We need the part that holds the stator of a cutting head's vertical drive. Heights are from the bracket's top face, the deck.

The deck has a Ø98 bore, filled by a reducer from 3.5 mm down, and six M4 threads on a 60.5 mm radius, at 30°, 90° and so on. A switch lead rises at 60° on the same radius, in a bush for a 4.5 mm hole. The stator is Ø100 × 15, from 12 mm up; its end windings are Ø95 and stand 6 mm out each way. It reacts 2.4 N m and must shed its heat. A cover with a Ø130 bore drops over this part, which centres it. An encoder board sits at 46 mm on two 8 mm spacers for M3 screws, at x = 51.7, y = ±13. An earth screw and a connector foot, both M3, go near the top. The space is dry. 40 a year.

The stator has to run true to the bracket's bore and lose heat, so I turn the carrier from 6061 and cut the stator's bore, the flange and the spigot under it in one chucking. The spigot, Ø97.97 and 3 mm deep, centres it in the deck.

The stator is bonded in a Ø100.05 bore and rests on a 1.5 mm shoulder at 12 mm. Below that the bore is Ø97, which leaves 1 mm round the windings. The bond hardly works: 2.4 N m at 50 mm radius is 48 N over 4,700 mm².

The flange is 6 mm thick and Ø129.85, so it also centres the cover. It has six Ø4.5 screw holes and a seventh for the switch lead. The barrel is Ø113, which clears the M4 heads by 0.5 mm. Its 6.5 mm wall carries heat down to the deck and gives the four M3 threads in the top rim room. The rim stands at 38 mm, where the board's spacers begin.

The model, in build123d:

```python
"""C motor carrier."""

import math
from build123d import *

FIT = 0.03  # off a pilot or a bonded shaft
COVER_FIT = 0.15  # off the wide pilot of a cover or a housing
BOND = 0.05  # on a stator's bore
EDGE = 0.5  # lead-in chamfer
PITCH = {3: 0.5, 4: 0.7, 5: 0.8, 6: 1, 8: 1.25}
CLEAR = {3: 3.4, 4: 4.5, 5: 5.5, 6: 6.6, 8: 9}
C_GEAR = dict(ratio=50, flange=114, thick=9, pcd=106, screw=4, body=98, depth=27.5, out_z=21, length=55.5,
              bore=46, shaft=50, out_d=82, out_pcd=64, in_d=58, in_pcd=52, in_end=33.5, spline=81.3, roller=5, rollers=44, bearing=65)
C_MOTOR = dict(d=100, stack=15, ends=6, gap_d=75, bore=62, rim=2.5, slots=24, poles=28)
C_SCALE = dict(bore=58, d=86, chip_r=38.7, pairs=64, spacer=8)  # nonius encoder discs, with poles 2 wide
BOARD_HOLES = [(13, -13), (13, 13)]
C_EARTH = (53.2, 165)
CONNECTOR_AT = (53.2, 205)
BRACKET_Z = 412
BRACKET_T = 34
DECK_Z = BRACKET_Z + BRACKET_T
HOME_R = 60.5
HOME_AT = 60
C_ROOM_D = 130
CARRIER_D, CARRIER_H, CARRIER_FLANGE_T, CARRIER_SCREWS = 113, 38, 6, 6
C_STACK_Z = 458
DOWN = (Align.CENTER, Align.CENTER, Align.MAX)


def up(z):
    return Pos(0, 0, z)


def polar(r, angle):
    return r * math.cos(math.radians(angle)), r * math.sin(math.radians(angle))


def circle_of(r, count, start=0):
    return [polar(r, start + 360 * k / count) for k in range(count)]


def corners(profile):
    """The (radius, height) points of a turned section, with its chamfers cut."""
    points = [Vector(p[0] / 2, p[1]) for p in profile]
    out = []
    for k, (point, given) in enumerate(zip(points, profile)):
        if len(given) == 2:
            out.append(point)
        else:
            out += [point + (other - point).normalized() * given[2] for other in (points[k - 1], points[(k + 1) % len(points)])]
    return [(p.X, p.Y) for p in out]


def section(profile):
    with BuildSketch(Plane.XZ) as sketch:
        with BuildLine():
            Polyline(*corners(profile), close=True)
        make_face()
    return sketch.sketch


def core(d, pitch):
    return d - pitch


def hole(d, depth):
    Cylinder(d / 2, depth, align=DOWN, mode=Mode.SUBTRACT)


def tapped(d, depth, pitch=None):
    pitch = pitch or PITCH[d]
    hole(d, depth)
    hole(core(d, pitch), depth + 2 * pitch)


CARRIER_HOLES = circle_of(HOME_R, CARRIER_SCREWS, 30)
C_BOARD_HOLES = [(C_SCALE["chip_r"] + x, y) for x, y in BOARD_HOLES]
CARRIER_TOP_HOLES = C_BOARD_HOLES + [polar(*C_EARTH), polar(*CONNECTOR_AT)]
C_STACK_UP = C_STACK_Z - DECK_Z
C_CARRIER = [
    (C_GEAR["body"] - 10, -3), (C_GEAR["body"] - FIT, -3, EDGE), (C_GEAR["body"] - FIT, 0), (C_ROOM_D - COVER_FIT, 0),
    (C_ROOM_D - COVER_FIT, CARRIER_FLANGE_T, 1), (CARRIER_D, CARRIER_FLANGE_T), (CARRIER_D, CARRIER_H, EDGE),
    (C_MOTOR["d"] + BOND, CARRIER_H, EDGE), (C_MOTOR["d"] + BOND, C_STACK_UP), (C_MOTOR["d"] - 3, C_STACK_UP),
    (C_MOTOR["d"] - 3, 4), (C_GEAR["body"] - 10, 4)]

with BuildPart() as carrier:
    revolve(section(C_CARRIER), Axis.Z)
    with Locations(up(CARRIER_FLANGE_T)):
        with Locations(CARRIER_HOLES + [polar(HOME_R, HOME_AT)]):  # the last is for the home switch's lead
            hole(CLEAR[4], CARRIER_FLANGE_T)
    with Locations([(x, y, CARRIER_H) for x, y in CARRIER_TOP_HOLES]):
        tapped(3, 8)

result = carrier.part
```
